- One bar moves the eight pistons of a pipette together, 18 mm down and back.
- Datum: underside of the piston heads, on the centre line.
- Pistons at 9 mm pitch, heads 7.8 mm across and 1.6 mm thick. Each must shift slightly sideways to find its cylinder. They are laid in from the back, one by one.
- A spring of 6.1 mm outside diameter pushes up under each head with 0.8 to 1.5 N.
- The central steel rod is 2.97 mm in diameter, with a head 4.8 × 1.2 mm whose underside is at 2.7 mm. The joint is permanent.
- The thumb's worst push through the rod is 40 N, shared by the pistons.
- Housing ribs at x = ±27 leave 10.4 mm front to back. The housing narrows to 6.4 mm at height 7.5, except for a 12 mm round well at the centre, and closes at 8.5.
- Humid air, 4 to 40 °C, 20,000 a year.

The bar must be stiff and hold eight pistons loosely but without lost travel. I mould it in PBT-GF30 over the rod's head, which needs no fastener and cannot work loose.

Each piston head lies in a T-slot open at the back, with 0.1 mm a side to float. The slot is 1.8 mm high, so the head has 0.2 mm of play; the spring passes between the lips and keeps the head against the roof.

The body is 73 mm long and 10 mm deep, 0.2 mm from each housing rib, so it cannot turn about the round rod. Slots leave less than 2 mm of roof, so a 2.4 mm rib stands on top, up to 7.5 mm high at the middle. It is narrow because the housing closes in there.

With 40 N shared evenly, the section over the first piston carries 5 × (9 + 18 + 27) = 270 N·mm. Roof and rib have a section modulus of about 18 mm³, so that is 270 / 18 = 15 MPa.

A 7.2 mm boss in the central well grips the rod above its head.

CAD program (CadQuery, mm):

```python
"""Piston bar."""

import cadquery as cq

DRAFT = 0.6
PLAY = 0.1
CHANNELS, PITCH = 8, 9
CHANNEL_X = [(i - (CHANNELS - 1) / 2) * PITCH for i in range(CHANNELS)]
HEAD_D = 7.8
HEAD_H = 1.6
MODULE_Z = 76
HEAD_Z = 62
BAR_H = 7.5
LIP_R = 3.45
ROD_D = 3
ROD_PLAY = 0.03
ROD_Z = 64.7
HANDLE_Z = 162
SPINDLE_Z = 46
RISE = HANDLE_Z - MODULE_Z
ROD_L = RISE + SPINDLE_Z - ROD_Z


def rod_profile():
    r = (ROD_D - ROD_PLAY) / 2
    return [(0, 0), (2.2, 0), (2.4, 0.2), (2.4, 1), (2.2, 1.2), (r + 0.1, 1.2), (r, 1.3), (r, ROD_L - 0.8), (0.7, ROD_L), (0, ROD_L)]


def make_piston_rod():
    # head down; the thumb's push comes in at its small upper end
    return cq.Workplane("XZ").polyline(rod_profile()).close().revolve(360, (0, 0), (0, 1))


def slot_outline(r, mouth):
    """A half round of radius r, open towards -Y, where it is 2 * mouth wide."""
    return (
        cq.Workplane("XY")
        .moveTo(-r, 0)
        .threePointArc((0, r), (r, 0))
        .lineTo(mouth, -6)
        .lineTo(-mouth, -6)
        .close()
    )


half = CHANNEL_X[-1] + PITCH / 2 + 0.5

# a piston's head floats in it, and its spring passes between the lips
head_space = (
    cq.Workplane("XZ", origin=(0, HEAD_D / 2 + 0.2, 0))
    .center(0, HEAD_H / 2 - PLAY)
    .rect(PITCH, HEAD_H + 2 * PLAY)
    .extrude(10, taper=-DRAFT)
)
slot = (
    slot_outline(HEAD_D / 2 + PLAY, HEAD_D / 2 + PLAY)
    .extrude(2, both=True)
    .intersect(head_space)
    .union(slot_outline(LIP_R, LIP_R + PLAY).extrude(-2))
)

bar = cq.Workplane("XZ").center(0, 1).rect(2 * half, 5).extrude(5, both=True, taper=DRAFT)
rib = (
    cq.Workplane("XZ")
    .polyline([(-half + 2, 3), (half - 2, 3), (half - 2, 5), (20, BAR_H), (-20, BAR_H), (-half + 2, 5)])
    .close()
    .extrude(1.2, both=True)
)
boss = cq.Workplane("XY", origin=(0, 0, 3)).circle(3.6).extrude(BAR_H - 3)  # a boss, moulded over the rod's head
bar = bar.union(rib).union(boss)
bar = bar.cut(make_piston_rod().translate((0, 0, ROD_Z - HEAD_Z)))
for x in CHANNEL_X:
    bar = bar.cut(slot.translate((x, 0, 0)))

result = bar
```
